- Sets the sideways position of a chain pinion on a gear motor's shaft, so that the chain runs straight to its wheel.
- The shaft is 20 mm in diameter and has a 6 mm wide key that stands 2.5 mm proud along nearly its whole length.
- The pinion is 19 mm long with a 40 mm boss. It is clamped between a 25 mm shoulder and a 30 mm washer, 23 mm apart.
- Welding may leave the chain line up to 2 mm out either way. It must be brought within 0.5 mm with hand tools and no measuring of parts.
- The clamping bolt is M8. Splashed, unguarded place.
- Quantity: for 60 pinions a year.

There are 4 mm to fill beside the pinion, and the error can lie either way. Four equal 1 mm shims do both jobs: two go on each side to begin with, and moving one across shifts the pinion by 1 mm. That covers 2 mm each way and leaves at most 0.5 mm of error. The total stack never changes, so the bolt always clamps.

Each is laser-cut from 1 mm S235 sheet and zinc plated. The outside is 30 mm, the same as the washer, so it reaches beyond the 25 mm shoulder all round.

The bore is 20.2 mm, to slide on by hand. Because the key runs under the shims too, each has a slot 6.4 mm wide that reaches 12.8 mm from the centre, 0.3 mm beyond the key. That leaves 1.8 mm of metal at the slot's corners, which is enough since the shim carries no torque.

CAD program (build123d, mm):

```python
"""Pinion shim."""

from build123d import *

PINION_BORE = 20
PINION_KEY = (6, 6, 22)
PINION_KEYWAY = 2.8
SHIM_D = 30
SHIM_T = 1
SHIM_PLAY = 0.2

with BuildPart() as shim:
    with BuildSketch():
        Circle(SHIM_D / 2)
        Circle((PINION_BORE + SHIM_PLAY) / 2, mode=Mode.SUBTRACT)
        Rectangle(PINION_BORE / 2 + PINION_KEYWAY, PINION_KEY[0] + 2 * SHIM_PLAY, align=(Align.MIN, Align.CENTER), mode=Mode.SUBTRACT)
    extrude(amount=SHIM_T)

result = shim.part
```
